One part carries a pipette's works on a vertical axis, with heights from its lower face in mm. It takes M16 x 1 screws from the lower unit (8.2 deep), stop cage (seat 16.3) and detent-ring bush (81.3), an adjuster with three 3.8-lead ramps at 30 and ±24° swing in 6° clicks, an 8.5 nut at 31, a 25.3 high counter, its forks 12.9 wide, at 38.6 with its gear shaft 8.4 forward, an 11 coupling at 64, a 14.6 gear at 65.5, a 5 wide lock pawl rising 3.4 from 71.5, cover ribs at 70.4, two 2 mm ejector rods at ±5.8, 9.5 forward, and the shell's ledge at 2 in its 24.7 by 27 bore, with two 2.5 wide keys under it, 23 apart at the sides, and an edge behind at 17 that snaps under a catch. Loads are 90 N up at the lower face, 35 N down on the cage and 25 N up on the bush 18 behind the axis, in 121 °C steam; 40,000 yearly.

Most of the works share one axis and some enter from the side, so I mould the part in PPS-GF40, which stays stiff in steam at 121 °C. At 40,000 a year, cores and two slides form the openings, and only the M16 x 1 threads are tapped afterwards.

The lower unit pushes on one face of a 2 mm flange and the shell's ledge stands on the other. With the hand on the shell, the 90 N leaves there, without loading the walls above.

The counter's bay is open front and back between two side walls, 3.5 mm thick at the axis. The 25 N on the bush bends them: 25 N × 17 mm × 4.0 mm / 203 mm⁴ = 8 MPa, low for this material.

Three pads have the same 3.8 mm lead as the adjuster's ramps, so they meet over their faces. Nine notches give its clicks. The wall round the nut is 2.1 mm, cored beside it to avoid a thick lump that would sink.

The part in CadQuery (millimetres):

```python
"""Frame. Its lower face is at z = 14, and its front is toward -Y."""

import math
import cadquery as cq

LOW = (True, True, False)
GATE_SINK = 0.5
CLOSE = 0.1
LEAD = 0.635
STROKE = 20 * LEAD
HATCH_H = 14
HATCH_Z = 38
KEY_W, KEY_PLAY = 2.5, 0.12  # the shell's keys, and the play round them
FLANGE_Z, LEDGE_Z, FRAME_R, WAIST_Z, TUBE_R, SHELF_Z, FRAME_TOP = 14, 16, 10, 33, 9.2, 84.4, 95.3
UNIT_D = 16
UNIT_CORE = 15
THREAD_TOP, THREAD_FOOT, SHOULDER_Z, BORE_R = 27.8, 89, 30.3, 6.85
ROOF_Z, NUT_TOP, BAY_Z, BAY_TOP, DECK_T = 45, 54, 52.6, 78, 1.5
WALL_X, WALL_FRONT, WALL_BACK = 6.5, -2.5, 5
NUT_D = 8.5
NUT_FLANGE_T = 1
NUT_L = NUT_TOP - ROOF_Z + NUT_FLANGE_T
ARBOR_TOP = 83.4
SLEEVE_Z = BAY_TOP + DECK_T
COUPLING_R = 5.5
SPINDLE_Z = NUT_TOP - NUT_L
COLLAR_H = 2
CUP_FLOOR = 1.2
CUP_H = 12.4
CUP_Z = SPINDLE_Z - COLLAR_H - STROKE - CUP_FLOOR
CAM_Z = CUP_Z + CUP_H
RAMP_R = 5.3
RAMP_Z = 44
RAMP_LEAD = 3.8
TICK, TICKS, SCALE_Z = 6, 4, 35.5
LOCK_TRAVEL = 3.4
PAWL_W = 5
PAWL_T = 1.4
PAWL_Z = 85.5
PUSH_D = 2
PUSH_X = 5.8
PUSH_Y = -9.5
PUSH_AT = [(-PUSH_X, PUSH_Y), (PUSH_X, PUSH_Y)]


def polar(r, angle):
    return r * math.cos(math.radians(angle)), r * math.sin(math.radians(angle))


def turned(*points):
    """A solid of revolution about Z through (radius, height) points."""
    return cq.Workplane("XZ").polyline(points).close().revolve(360, (0, 0, 0), (0, 1, 0))


def oval(z, half, front, back, full=2.0):
    """The handle's section: an ellipse behind, fuller in front."""
    points = []
    for angle in range(90, 450, 15):
        c, s = polar(1, angle)
        depth, n = (back, 2) if s > 0 else (front, full)
        r = (abs(c / half) ** n + abs(s / depth) ** n) ** (-1 / n)
        points.append(cq.Vector(r * c, r * s, z))
    return cq.Wire.assembleEdges([cq.Edge.makeSpline(points, periodic=True, parameters=list(range(25)))])


def gate_flat(r, z, h):
    """A flat on a rim, so that the gate's vestige doesn't rub."""
    return cq.Workplane(origin=(r - GATE_SINK, 0, z)).box(1, 2 * r, h, centered=(False, True, False))


MOUTH = (12.35, 13.6, 13.4, 2.15)  # the shell's bore under its ledge
ROOM = (11.5, 13.2, 12.6, 2.3)  # and above it


def grown(sizes, by):
    return (*[size + by for size in sizes[:3]], *sizes[3:])


def flange_keys(more=0.0):
    """Two keys under the shell's ledge take the torque of the lower unit."""
    return (
        cq.Workplane(origin=(0, 0, FLANGE_Z))
        .pushPoints([(side * (ROOM[0] + 1), 0) for side in (-1, 1)])
        .box(2 + more, KEY_W + more, LEDGE_Z - FLANGE_Z, centered=LOW)
    )


def room_section(z, more=0.0):
    """The shell's drafted bore at a height above its ledge."""
    return oval(z, *grown(ROOM, more - 0.0095 * (z - LEDGE_Z)))


def bay(z0, z1, half):
    """Room from front to back between the frame's side walls, with draft both ways."""
    waist = [(half, 0), (half + 0.3, 15), (-half - 0.3, 15), (-half, 0), (-half - 0.3, -15), (half + 0.3, -15)]
    return cq.Workplane(origin=(0, 0, z0)).polyline(waist).close().extrude(z1 - z0)


def ramps(half_angle, z):
    """Three sectors between a height and the adjuster's helix."""
    origin, up = cq.Vector(0, 0, 0), cq.Vector(0, 0, 1)
    sections = []
    for k in range(-3, 4):
        angle = half_angle * k / 3
        rise = RAMP_Z + RAMP_LEAD * angle / 360
        corners = [(RAMP_R, z), (BORE_R + 0.3, z), (BORE_R + 0.3, rise), (RAMP_R, rise)]
        section = cq.Wire.makePolygon([cq.Vector(r, 0, h) for r, h in corners], close=True)
        sections.append(section.rotate(origin, up, angle))
    return [cq.Solid.makeLoft(sections).rotate(origin, up, angle) for angle in (30, 150, 270)]


def frame_bores():
    """The rooms under the frame's floor and over its deck."""
    core, deck = UNIT_CORE / 2, COUPLING_R + CLOSE / 2
    bores = turned(
        (0, FLANGE_Z), (core + 0.05, FLANGE_Z), (core - 0.09, SHOULDER_Z), (BORE_R + 0.1, SHOULDER_Z), (BORE_R - 0.05, ROOF_Z),
        (NUT_D / 2 - 0.04, ROOF_Z), (NUT_D / 2 - 0.04, BAY_Z), (0, BAY_Z),
    ).union(turned(
        (0, BAY_TOP), (deck, BAY_TOP), (deck, SLEEVE_Z), (core - 0.09, SLEEVE_Z), (core + 0.06, FRAME_TOP), (0, FRAME_TOP),
    ))
    for z0, z1 in ((FLANGE_Z, THREAD_TOP), (THREAD_FOOT, FRAME_TOP)):
        bores = bores.union(cq.Workplane(origin=(0, 0, z0)).circle(UNIT_D / 2).extrude(z1 - z0))
    return bores


roof, floor, sill = ROOF_Z + 2, BAY_Z - 2, HATCH_Z - HATCH_H / 2 + 0.05
rear = cq.Workplane().box(40, 20, 100, centered=(True, False, False))

# the shell snaps over it
catch = cq.Workplane(
    obj=cq.Solid.makeLoft([room_section(sill, 0.4), room_section(sill + 0.4, 0.4), room_section(WAIST_Z, -0.3)], True)
).intersect(cq.Workplane(origin=(0, 0, sill)).box(5, 15, 8, centered=(True, False, True)))

# centres the shell's top
collar = cq.Workplane(obj=room_section(SHELF_Z - 1.2, -0.1)).toPending().extrude(-1.5).intersect(rear)

flange = cq.Workplane(obj=oval(FLANGE_Z, *grown(MOUTH, -0.12))).toPending().extrude(LEDGE_Z - FLANGE_Z)

frame = (
    turned(
        (0, LEDGE_Z), (FRAME_R, LEDGE_Z), (FRAME_R, SHOULDER_Z), (TUBE_R, SHOULDER_Z), (TUBE_R, ROOF_Z), (FRAME_R, ROOF_Z), (FRAME_R, SLEEVE_Z),
        (TUBE_R, SLEEVE_Z), (TUBE_R, FRAME_TOP), (0, FRAME_TOP),
    )
    .union(flange)
    .cut(flange_keys(KEY_PLAY))
    .cut(gate_flat(MOUTH[2], FLANGE_Z, LEDGE_Z - FLANGE_Z).rotate((0, 0, 0), (0, 0, 1), 90))
    .union(catch)
    .union(collar)
    # shelf for the cover's ribs
    .union(cq.Workplane(origin=(0, 0, SHELF_Z - 2.7)).box(21, KEY_W, 2.7, centered=LOW))
    .cut(bay(BAY_Z, BAY_TOP, WALL_X))
    .cut(
        cq.Workplane(origin=(0, 0, BAY_Z))
        .pushPoints([(0, WALL_BACK + 6), (0, WALL_FRONT - 6)])
        .box(24, 12, BAY_TOP - BAY_Z, centered=LOW)
    )
    # cored beside the nut
    .cut(cq.Workplane(origin=(0, 0, roof)).pushPoints([(0, 7), (0, -7)]).box(24, 12, floor - roof, centered=LOW))
    .union(cq.Workplane(origin=(0, 0, roof)).circle(6.3).extrude(floor - roof))
    .cut(frame_bores())
    .cut(cq.Workplane(origin=(0, 0, FLANGE_Z)).pushPoints(PUSH_AT).circle(PUSH_D / 2 + 0.1).extrude(2))
    # its sides stop the adjuster
    .cut(bay(CAM_Z - 0.6, ROOF_Z, BORE_R + 0.05).intersect(rear))
)

for pad in ramps(7, ROOF_Z + 0.5):  # pads for the adjuster
    frame = frame.union(cq.Workplane(obj=pad))

for k in range(-TICKS, TICKS + 1):  # the adjuster's scale, in which its pointer clicks; zero is long
    notch = (
        cq.Workplane(origin=(0, 0, SCALE_Z + 1.5))
        .center(TUBE_R + 0.2, 0)
        .polygon(4, 2 * 0.64)
        .extrude(-3 if k else -3.9)
        .rotate((0, 0, 0), (0, 0, 1), 90 + k * TICK)
    )
    frame = frame.cut(notch)

# for the counter shaft's gear
frame = frame.cut(cq.Workplane(origin=(0, -8, BAY_TOP)).box(4.4, 6, ARBOR_TOP + 0.2 - BAY_TOP, centered=LOW))
frame = frame.cut(
    cq.Workplane(origin=(0, -8, PAWL_Z - 0.2)).box(PAWL_W + 0.2, 6, PAWL_T + LOCK_TRAVEL + 0.4, centered=LOW)
)

result = frame
```
